A weather vane turns on this pin, and it should start in a wind of 2.5 m/s without oil.

Zero is the mast's top face. The mast has a 10.1 mm hole there, 25 mm deep to the start of its 118 degree drill point. The vane weighs 1.05 kg and comes down over the pin with a plastic-lined socket: bore 10.5 mm, mouth at 3 mm, flat floor at 50 mm. The floor must carry the weight and the bore must stop tipping.

An M4 screw in the vane, 39 mm up, keeps it from lifting off. The screw's tip ends 4 mm from the axis and must never rub as the vane turns.

A gust puts 30 N sideways on the vane at 195 mm and 22 N at 55 mm. Damp air reaches the pin all year. We need 400 a year.

Friction torque grows with the radius at which the weight bears, so the top is a crown of 15 mm radius that touches the flat floor near the axis only. The pin is 10 mm across, which leaves 0.5 mm of play in the liner, and the bore guides it over 47 mm.

I turn it from 303 stainless, which machines well and needs no paint on the running surface. At the mast's top the gust gives 30 x 195 + 22 x 55 = 7,060 N mm, or 72 MPa over 98 mm³.

A groove 6 mm wide, with a 6 mm floor, surrounds the keeper screw. The 4 mm tip has 1 mm on each side and 1 mm to the floor, yet overlaps the pin by 1 mm. The liner's top pushes with about 155 N, 12 mm above the groove's lower edge, so the groove sees just under 90 MPa. Its corners are rounded.

The lower end has a lead-in and is bonded with epoxy, which alone holds it against lifting.

The model, in FreeCAD:

```python
"""Pivot pin."""

from math import atan2, cos, degrees, radians, sin, sqrt, tan

import FreeCAD as App
import Part
from FreeCAD import Vector

BOND = 0.1  # play of a seat that is bonded with epoxy
POINT = 118  # drill point
LEAD = 0.5  # lead-in on ends that go into a hole, three times as long
GROOVE_CORNER = 1.5
HUB_GAP = 3
PIN_D, PIN_HOLE_L, PIN_CROWN_R, PIN_EDGE = 10, 25, 15, 1.5
LINER_DEPTH = 47
KEEPER_DROP = 16
KEEPER_GROOVE_D = 6
KEEPER_GROOVE_W = 6
HUB_DROP = 52


def point_length(d):
    return d / 2 / tan(radians(POINT / 2))


def lines(*points):
    return Part.makePolygon([Vector(x, 0, z) for x, z in points]).Edges


def arc(x, z, radius, start, end):
    """Arc about (x, z) between two angles in degrees."""
    angles = [radians(a) for a in (start, (start + end) / 2, end)]
    points = [Vector(x + radius * cos(a), 0, z + radius * sin(a)) for a in angles]
    return Part.Arc(*points).toShape()


def pin_section():
    """From the mast's top; the lead-in seats in the drilled point."""
    r, tip, end = PIN_D / 2, HUB_GAP + LINER_DEPTH, -PIN_HOLE_L - point_length(BOND + 2 * LEAD)

    floor = KEEPER_GROOVE_D / 2
    low = HUB_GAP + HUB_DROP - KEEPER_DROP - KEEPER_GROOVE_W / 2
    high = low + KEEPER_GROOVE_W
    corner_x = floor + GROOVE_CORNER

    # the rounded edge touches the pin's side and its crown
    crown_z = tip - PIN_CROWN_R
    edge_x = r - PIN_EDGE
    edge_rise = sqrt((PIN_CROWN_R - PIN_EDGE) ** 2 - edge_x**2)
    edge_z = crown_z + edge_rise
    touch = degrees(atan2(edge_rise, edge_x))

    edges = lines((0, tip), (0, end), (r - LEAD, end), (r, end + 3 * LEAD), (r, low), (corner_x, low))
    edges.append(arc(corner_x, low + GROOVE_CORNER, GROOVE_CORNER, 270, 180))
    edges += lines((floor, low + GROOVE_CORNER), (floor, high - GROOVE_CORNER))
    edges.append(arc(corner_x, high - GROOVE_CORNER, GROOVE_CORNER, 180, 90))
    edges += lines((corner_x, high), (r, high), (r, edge_z))
    edges.append(arc(edge_x, edge_z, PIN_EDGE, 0, touch))
    edges.append(arc(0, crown_z, PIN_CROWN_R, touch, 90))
    return Part.Face(Part.Wire(edges))


result = pin_section().revolve(Vector(0, 0, 0), Vector(0, 0, 1), 360)
Part.show(result)
```
